The bottom carriage of a column-climbing printer runs on a 30 mm square column with six 608 bearings on 8 mm pins, and ties the lift drive to three 8 mm upright shafts. From the column's axis (x forward) and the core's mid-height, the shafts stand at (-30, ±20) and (-77, 0), feet at z = 8; at x = -56 a 36 mm motor mount reaches up to z = -17.5, with four M3 screws on a 28 mm circle, and a 16 mm thrust bearing pushes up at z = 3.8, over a 19 mm coupler; clamp plates bear on y = ±40, with M3 screws at x = -63 and -27, z = ±23, and hook over the front at x = 5, with 2.9 mm tapping screws at y = ±35.8, z = ±7; a circuit bracket sits on x = -87, with two such screws at y = ±14, z = 0, and a limit switch at (-50, 32, 48.3). A stalled lift pushes 1,600 N either way, and can pull the rear shaft up with 885 N and each front one with 357 N; two are made a year, for indoor use.

With two a year and this many pockets, I print it in PETG, upright, and ream the holes for the shafts and the bearings' pins.

The thrust bearing sits under a shoulder with 15.2 mm of plastic above it. Around the 10 mm screw hole, its 16 mm washer has 122 mm² of seat, so a stall gives 1,600 / 122 = 13 MPa.

Bosses 19 mm across rise to z = 42 and hold each shaft over 34 mm. The way in for a rear bearing's pin opens the front half of the socket at (-30, -20) up to z = 16.7, so that shaft is held all round over 25 mm only. A 2.5 mm pin crosses each boss half in the shaft, so the pull doesn't depend on a set screw. The lift screw stands 26 mm behind the front shafts and 21 mm ahead of the rear one, which takes the most: 1,600 × 26 / 47 = 885 N. Across the layers, about 195 mm² remains at the pin: 885 / 195 = 4.5 MPa.

The side bearings stand 0.1 mm off a true column, for one that prints wide. Small pads touch only their inner rings. Ears 3 mm thick reach to z = ±27 for the clamp plates' screws and nuts.

The part in build123d (millimetres):

```python
"""Lower core."""

import math
from collections import defaultdict, namedtuple
from build123d import *

X, Y, Z = Vector(1, 0, 0), Vector(0, 1, 0), Vector(0, 0, 1)
BOTH = (-1, 1)
BASE = (Align.CENTER, Align.CENTER, Align.MIN)
CUT = Mode.SUBTRACT
Bore = namedtuple("Bore", "mouth way d depth lead", defaults=[0])  # way points into the material; lead is the mouth's chamfer
Grub = namedtuple("Grub", "tip way wall")  # a set screw: where it bears, the way out, and the wall that it passes
LOWER_LEVEL = 188
CENTRAL_LEVEL = 366
LEAD_IN = 0.4
PUSH = 0.1  # play a side, around the thrust bearing's washer
M2_CLEAR = 2.4
M3_CLEAR = 3.4
M3_PILOT = 2.5
ST29_PILOT = 2.3
M3_INSERT = 4
M3_INSERT_L = 3
SHORT_GRUB = 4
COLUMN = 30
FACE = COLUMN / 2
CORE_REAR, CORE_SHOULDER, CORE_FRONT = -87, -68, 5
CORE_Y, CORE_Z, NOTCH = 40, 19, 20
ROLLER = (8, 22, 7)
ROLLER_R = FACE + ROLLER[1] / 2
ROLLER_Z, SIDE_ROLLER_X = 12.5, -6.5
SIDE_ROLLER_Y = ROLLER_R + 0.1  # room for a column that is printed too wide
POCKET_W, POCKET_PLAY, PAD_D, PAD_PLAY = 10, 0.5, 11, 0.1
SIDE_PIN_L, REAR_PIN_Y = 20, 12.5
EAR_T, EAR_Z, EAR_FRONT = 3, 27, -22
PLATE_SCREWS = [(x, z) for x in (-63, -27) for z in (-23, 23)]
SHAFT_D = 8
SHAFT_FOOT = 8
SHAFTS = [(-30, -20), (-30, 20), (-77, 0)]
SOCKET_D = 19
LOWER_SOCKET_Z = 42
LOWER_GRUB_Z = 35
SPRING_PIN_D = 2.5
SHAFT_PIN_Z = 24
SHAFT_PIN_SIDES = (1, -1, 1)
SCREW_X = -56
SCREW_D = 8
GEARBOX_Z = -35
GEARBOX_D = 36
GEARBOX_CIRCLE = 28
GEARBOX_HOLES = [(a * GEARBOX_CIRCLE / 2 * math.sqrt(0.5), b * GEARBOX_CIRCLE / 2 * math.sqrt(0.5)) for a in BOTH for b in BOTH]
THRUST = (8, 16, 5)
THRUST_SEAT = 1.3
SHIM = (10, 16, 0.25)  # DIN 988, in the motor mount, under the spring of a lower thrust bearing
MOUNT_SINK, MOUNT_FLOOR, WAVE_GAP = 1.5, (2.25, 3.75), 0.8
LOWER_THRUST_Z = MOUNT_FLOOR[1] + SHIM[2] + WAVE_GAP
COUPLER_L = 24
COUPLER_Z = LOWER_THRUST_Z + THRUST[2]
THRUST_TOP = COUPLER_Z + COUPLER_L + THRUST[2]
LIFT_RANGE = [-2.7, 94]  # from where the carriage above meets clips on the shafts until its clamp plates meet this one's
LUG_SCREW_Y = 35.8
LUG_SCREW_Z = 7
MOTOR_PILOT = 22
SWITCH_T = 6.4
SWITCH_PITCH = 9.5
SWITCH_LUG_T = 5
SWITCH_PRESSED = 8.7  # the lever's tip above the holes at the end of travel
TOP_TRIGGER, TRIGGER_HEAD = (-43, 28.8, -24), 3  # a screw under the carriage above, from its mid-height; it works the limit switch
TOP_SWITCH = (TOP_TRIGGER[0] - 7, TOP_TRIGGER[1] + SWITCH_T / 2,
              CENTRAL_LEVEL - LOWER_LEVEL - LIFT_RANGE[1] + TOP_TRIGGER[2] - TRIGGER_HEAD - SWITCH_PRESSED)
PANEL_SCREW_Y = 14
SIDE_PIN_HOLES = [Bore(Vector(CORE_FRONT, s * SIDE_ROLLER_Y, t * ROLLER_Z), -X, ROLLER[0], SIDE_PIN_L, LEAD_IN) for s in BOTH
                  for t in BOTH]
REAR_PIN_HOLES = [Bore(Vector(-ROLLER_R, -REAR_PIN_Y, t * ROLLER_Z), Y, ROLLER[0], 2 * REAR_PIN_Y) for t in BOTH]
ROLLER_PIN_HOLES = SIDE_PIN_HOLES + REAR_PIN_HOLES
SOCKET_WAYS = [X, X, -X]
LOWER_GRUBS = [Grub(Vector(x, y, LOWER_GRUB_Z) + way * SHAFT_D / 2, way, (SOCKET_D - SHAFT_D) / 2)
               for (x, y), way in zip(SHAFTS, SOCKET_WAYS)]
LOWER_SEATS = [Bore(Vector(x, y, LOWER_SOCKET_Z), -Z, SHAFT_D, LOWER_SOCKET_Z - SHAFT_FOOT, LEAD_IN) for x, y in SHAFTS]
SHAFT_PIN_HOLES = [Bore(Vector(x - SOCKET_D / 2, y + side * SHAFT_D / 2, SHAFT_PIN_Z), X, SPRING_PIN_D, SOCKET_D)
                   for (x, y), side in zip(SHAFTS, SHAFT_PIN_SIDES)]


def facing(at, way, side=None):
    """A place whose z points along way, and whose x along side."""
    return Plane(origin=Vector(at), z_dir=way, x_dir=side).location


def block(x, y, z, mode=Mode.ADD):
    """A box between two values of x, of y and of z; a single value stands for plus and minus that much."""
    spans = [sorted(span) if isinstance(span, tuple) else (-span, span) for span in (x, y, z)]
    with Locations(tuple(low for low, _ in spans)):
        Box(*(high - low for low, high in spans), align=Align.MIN, mode=mode)


def boss(starts, way, d, length, mode=Mode.ADD):
    with Locations(*[facing(start, way) for start in starts]):
        Cylinder(d / 2, length, align=BASE, mode=mode)


def bore(holes):
    sizes = defaultdict(list)
    for hole in holes:
        sizes[hole.d, hole.depth, hole.lead].append(facing(hole.mouth, hole.way))
    for (d, depth, lead), places in sizes.items():
        with Locations(*places):
            Cylinder(d / 2, depth, align=BASE, mode=CUT)
            if lead:
                Cone(d / 2 + lead, d / 2, lead, align=BASE, mode=CUT)


def grub_holes(grubs):
    """A long set screw starts in a countersink and forms its own thread; a wall too thin for that takes an insert and a short one."""
    holes = []
    for tip, way, wall in grubs:
        sizes = [(M3_PILOT, wall + 1, LEAD_IN)] if wall > SHORT_GRUB else [(M3_INSERT, M3_INSERT_L), (M3_CLEAR, wall + 1)]
        holes += [Bore(tip + way * wall, -way, *size) for size in sizes]
    return holes


def roller_pockets(top):
    """The notch for the column, and six pockets whose pads touch only the bearings' inner rings."""
    reach, web = SIDE_ROLLER_Y + ROLLER[1] / 2 + POCKET_PLAY, ROLLER_Z - ROLLER[1] / 2 - POCKET_PLAY
    block((-NOTCH, CORE_FRONT), NOTCH, (-CORE_Z, top), CUT)
    for heights in ((web, top), (-web, -CORE_Z)):
        block((SIDE_ROLLER_X - POCKET_W / 2, SIDE_ROLLER_X + POCKET_W / 2), reach, heights, CUT)
        block((-reach, -NOTCH), POCKET_W / 2, heights, CUT)
    pad = (POCKET_W - ROLLER[2]) / 2 - PAD_PLAY
    for end in BOTH:
        boss([(SIDE_ROLLER_X + end * POCKET_W / 2, s * SIDE_ROLLER_Y, t * ROLLER_Z) for s in BOTH for t in BOTH], X * -end, PAD_D, pad)
        boss([(-ROLLER_R, end * POCKET_W / 2, t * ROLLER_Z) for t in BOTH], Y * -end, PAD_D, pad)
    bore(ROLLER_PIN_HOLES)
    # the rear pins go in from the -y side, through eight-sided holes that print lying down
    way_in = Plane.XZ.offset(CORE_Y) * Face(Wire.make_polygon([(X * (ROLLER[0] / 2 + 0.55)).rotate(Axis.Z, 45 * k + 22.5)
                                                               for k in range(8)]))
    for t in BOTH:
        extrude(Pos(-ROLLER_R, 0, t * ROLLER_Z) * way_in, CORE_Y - REAR_PIN_Y, dir=Y, mode=CUT)


def clamp_core():
    """The body with its bearing pockets, and the ears and holes for the clamp plates."""
    with BuildPart() as core:
        with BuildSketch():
            tail = CORE_Y + CORE_REAR - CORE_SHOULDER
            Polygon((CORE_REAR, -tail), (CORE_SHOULDER, -CORE_Y), (CORE_FRONT, -CORE_Y), (CORE_FRONT, CORE_Y), (CORE_SHOULDER, CORE_Y),
                    (CORE_REAR, tail), align=None)
        extrude(amount=CORE_Z, both=True)
        for s in BOTH:
            block((CORE_SHOULDER, EAR_FRONT), (s * CORE_Y, s * (CORE_Y - EAR_T)), EAR_Z)
        roller_pockets(CORE_Z)
        bore([Bore(Vector(x, s * CORE_Y, z), Y * -s, M3_CLEAR, EAR_T) for s in BOTH for x, z in PLATE_SCREWS])
        bore([Bore(Vector(CORE_FRONT, s * LUG_SCREW_Y, t * LUG_SCREW_Z), -X, ST29_PILOT, CORE_FRONT - SIDE_ROLLER_X) for s in BOTH
              for t in BOTH])
    return core.part


with BuildPart() as core:
    add(clamp_core())
    boss([(x, y, CORE_Z) for x, y in SHAFTS], Z, SOCKET_D, LOWER_SOCKET_Z - CORE_Z)
    bore([Bore(Vector(SCREW_X, 0, -CORE_Z), Z, GEARBOX_D + 0.3, MOUNT_SINK, LEAD_IN),
          Bore(Vector(SCREW_X, 0, CORE_Z), -Z, SCREW_D + 2, 2 * CORE_Z),
          Bore(Vector(SCREW_X, 0, GEARBOX_Z), Z, MOTOR_PILOT + 0.2, THRUST_TOP - THRUST_SEAT),
          Bore(Vector(SCREW_X, 0, GEARBOX_Z + THRUST_TOP - THRUST_SEAT), Z, THRUST[1] + 2 * PUSH, THRUST_SEAT, LEAD_IN)])
    bore([Bore(Vector(SCREW_X + x, y, CORE_Z), -Z, M3_CLEAR, 2 * CORE_Z) for x, y in GEARBOX_HOLES])
    bore([Bore(Vector(CORE_REAR, s * PANEL_SCREW_Y, 0), X, ST29_PILOT, 11) for s in BOTH])
    x, y, z = TOP_SWITCH
    block((x - 8.5, x + 8.5), (y, y + SWITCH_LUG_T), (CORE_Z, z + 4))
    bore([Bore(Vector(x + t * SWITCH_PITCH / 2, y, z), Y, M2_CLEAR, SWITCH_LUG_T) for t in BOTH])
    bore(LOWER_SEATS + SHAFT_PIN_HOLES + grub_holes(LOWER_GRUBS))

result = core.part
```
